Stray light must be kept out of a beetle-borne camera whose image sensor is 2.3 mm square and 0.7 mm thick. Four identical panels form a square barrel from the sensor's rim to a front plate with the aperture. That plate is 2.54 mm square and 0.1 mm thick; its rear face lies 1.54 mm ahead of the sensor's face, and each edge has a central notch 0.7 mm wide and 0.1 mm deep. The barrel centres the plate on the sensor and may reach 0.5 mm behind the sensor's face. A knock can put 10 mN on the front. The head that carries it must stay as light as possible. With four to a camera, 40 panels are needed a year.

One shape serves all four sides if each panel butts on the next in a ring. A panel 0.1 mm thick is then 2.54 − 0.1 = 2.44 mm wide, and the barrel measures 2.34 mm inside. That leaves 0.02 mm of glue on each side of the sensor, which centres the barrel.

The panel is 1.7 mm long behind the plate, so it laps the sensor's rim by 0.16 mm. Four laps give about 1.5 mm² of glue, and 10 mN loads them with 0.007 MPa in shear.

A tab 0.6 mm wide rises 0.1 mm into the plate's notch and ends flush with its front. It stands 1.27 mm from one end of the panel, so it is central on the barrel though not on the panel.

Dark phenolic laminate is light and opaque, and the laser cuts it flat. Black epoxy shuts the seams.

CAD program (CadQuery, mm):

```python
"""Housing wall. Four alike, each butting on the next and tabbed into the aperture plate.
Drawn flat: y = 0 is the plate's rear face, 1.54 ahead of the sensor's face, and +y points forward."""

import cadquery as cq

PLY = 0.1
BOND = 0.02  # a glue line
SENSOR_W = 2.3
HOUSING_W, HOUSING_L = SENSOR_W + 2 * (BOND + PLY), 1.7  # its walls lap the rim of the sensor, which centres lens and aperture on it
WALL_TAB = 0.6

wall = (
    cq.Workplane("XY")
    .rect(HOUSING_W - PLY, -HOUSING_L, centered=False)
    .extrude(PLY)
)
tab = (
    cq.Workplane("XY")
    .center(HOUSING_W / 2, 0)
    .rect(WALL_TAB, 2 * PLY)
    .extrude(PLY)
)

result = wall.union(tab)
```
